Round the left eye of a toy bird lies an oval ring that should glow when a lamp in the head is on. Design that ring; 100,000 are needed a year.

Datum: centre of the oval seat, on the head's flat outer face; x forward, z up, y outward.

- Seat: a pocket 0.7 mm deep, 48.2 x 41.6 mm, its long axis 66 degrees up from x.
- Eye dome: a black cup of 33 mm with a 1.5 mm wall, centred at x 2.6, z 4.3. Its edge stops at y = 0.7, and a screw from inside the head pulls it inward. Its screw post, 4.7 mm thick, stands on the head.
- The dome has a key 2 mm wide, from 14.3 to 16.45 mm off its axis, pointing down and 27 degrees to the rear. It reaches in to y = -1.
- Lamp window in the head: 11 mm across, at x -6.0, z -12.6.
- A child may pull the ring outward with 90 N.

Light has to pass through the ring, so it is clear tinted ABS, injection moulded along its axis.

The dome is already screwed down, and it can hold the ring too. A ledge 1.4 mm thick runs under the dome's edge, with a 27 mm opening for the screw post. Pulled with 90 N, the ledge bends over less than 1 mm all round, at about 2 MPa. A slot 2.2 mm wide lets the dome's key through. The oval foot, 48 x 41.4 mm, sits in the pocket with 0.1 mm of play and can't turn.

From the oval the face swells up to a round collar, 1.1 mm thick and 3.6 mm high, which hides the dome's edge. Its bore of 33.2 mm centres the dome. A raised crescent of 0.35 mm gives the lower rear some relief.

Underneath, a recess 1 mm deep outside the dome's seat thins the swell where the lamp shines in. A rim 2.6 mm wide stays round it.

CAD program (FreeCAD, mm):

```python
"""Left eye ring."""

import math
import FreeCAD as App
import Part
from FreeCAD import Vector

PLAY = 0.1
DRAFT = 0.6
TAPER = math.tan(math.radians(DRAFT))
RING_A, RING_B, RING_LEAN, RING_SUNK, RING_H = 24, 20.7, 66, 0.7, 2.6
DOME_AT = (2.6, 4.3)
DOME_D = 33
DOME_SEAT = 0.7
COLLAR_H = 3.6
COLLAR_WALL = 1.1
CRESCENT = [(7.2, -11.5), (6, -16.2), (2.4, -17.8), (-1.9, -18.3), (-6.4, -17.3), (-10.6, -14.9), (-13.8, -11.5), (-15.4, -7.8), (-13, -3), (-3, -6)], 0.35
KEY_TURN = 117
KEY_FROM = 14.3
KEY_TO = 16.45
KEY_W = 2
DOME_IN_RING = App.Placement(Vector(DOME_AT[0], 0, DOME_AT[1]), App.Rotation(Vector(0, 1, 0), KEY_TURN))


def cone(at, d, length, end=None):
    """A round boss or pin along y that starts at d and narrows by the draft, or runs to the diameter end."""
    end = d - 2 * TAPER * length if end is None else end
    way = Vector(0, 1, 0)
    if end == d:
        return Part.makeCylinder(d / 2, length, Vector(*at), way)
    return Part.makeCone(d / 2, end / 2, length, Vector(*at), way)


def oval(a, b, lean, turn):
    c, s, t = math.cos(math.radians(lean)), math.sin(math.radians(lean)), math.radians(turn - lean)
    return a * math.cos(t) * c - b * math.sin(t) * s, a * math.cos(t) * s + b * math.sin(t) * c


def outward(points):
    """The outward normal at each point of a closed outline."""
    hand = math.copysign(1, sum(a[0] * b[1] - a[1] * b[0] for a, b in zip(points, points[1:] + points[:1])))
    steps = [(b[0] - a[0], b[1] - a[1]) for a, b in zip(points[-1:] + points, points[1:] + points[:1])]
    return [(hand * dz / math.hypot(dx, dz), -hand * dx / math.hypot(dx, dz)) for dx, dz in steps]


def grown(points, by):
    return [(x + by * u, z + by * v) for (x, z), (u, v) in zip(points, outward(points))]


def loop(points):
    curve = Part.BSplineCurve()
    curve.interpolate(Points=[Vector(*p) for p in points], PeriodicFlag=True, Parameters=[float(k) for k in range(len(points) + 1)])
    return Part.Wire([curve.toShape()])


def lifted(points, y):
    return [(x, y, z) for x, z in points]


def slab(points, y0, y1, grow=0.0):
    """A smooth outline drawn along y; at y1 it has grown by so much."""
    if grow:
        return Part.makeLoft([loop(lifted(points, y0)), loop(lifted(grown(points, grow), y1))], True, True)
    return Part.Face(loop(lifted(points, y0))).extrude(Vector(0, y1 - y0, 0))


def pillow(rim, crown, roundness, foot=0.0):
    """A smooth solid along y, from the outline rim (x, z) at foot to the flat outline crown (x, y, z)."""
    def bend(t):
        return 0.03 * t + 0.97 * (1 - math.sqrt(1 - (roundness * t) ** 2)) / (1 - math.sqrt(1 - roundness ** 2))
    wires = []
    for step in range(8):
        t = math.sin(step / 7 * math.asin(roundness)) / roundness
        share = bend(t)
        wires.append(loop([(x + (p[0] - x) * share, foot + t * (p[1] - foot), z + (p[2] - z) * share) for (x, z), p in zip(rim, crown)]))
    return Part.makeLoft(wires, True, False, False, 8)


def eye_oval(grow):
    return [oval(RING_A + grow, RING_B + grow, RING_LEAN, turn) for turn in range(0, 360, 30)]


def circle_points(r, at=(0, 0)):
    return [(at[0] + r * math.cos(math.radians(turn)), at[1] + r * math.sin(math.radians(turn))) for turn in range(0, 360, 30)]


def eye_ring_hollow():
    return slab(eye_oval(-2.6), -1, 0.3).cut(cone((DOME_AT[0], -2, DOME_AT[1]), DOME_D + 4.2, 4, DOME_D + 4.2))


def make_left_eye_ring():
    bore = DOME_D + 2 * PLAY
    outline, height = CRESCENT
    swell = pillow(eye_oval(0), lifted(circle_points(bore / 2 + COLLAR_WALL + 0.25, DOME_AT), RING_H), 0.8, -RING_SUNK)
    crescent = swell.translated(Vector(0, height, 0)).common(slab(outline, 0, COLLAR_H, -0.3))
    collar = cone((DOME_AT[0], 1, DOME_AT[1]), bore + 2 * COLLAR_WALL + 0.1, COLLAR_H - 1)
    ring = swell.fuse(crescent).fuse(collar).removeSplitter()
    ring = ring.cut(cone((DOME_AT[0], DOME_SEAT, DOME_AT[1]), bore, 4, bore + 0.1))
    ring = ring.makeFillet(0.4, [e for e in ring.Edges if e.CenterOfMass.y > COLLAR_H - 0.01])

    # the opening under the dome and its key slot, in the dome's frame
    opening = cone((0, -1, 0), DOME_D - 6, 3, DOME_D - 5.9)
    key_w = KEY_W + 2 * PLAY
    key = Part.makeBox(KEY_TO + 0.13 - (KEY_FROM - 2), DOME_SEAT + 0.1 + 1, key_w, Vector(KEY_FROM - 2, -1, -key_w / 2))
    for tool in (opening, key):
        ring = ring.cut(tool.transformed(DOME_IN_RING.toMatrix()))
    return ring.cut(eye_ring_hollow())


result = make_left_eye_ring()
Part.show(result)
```
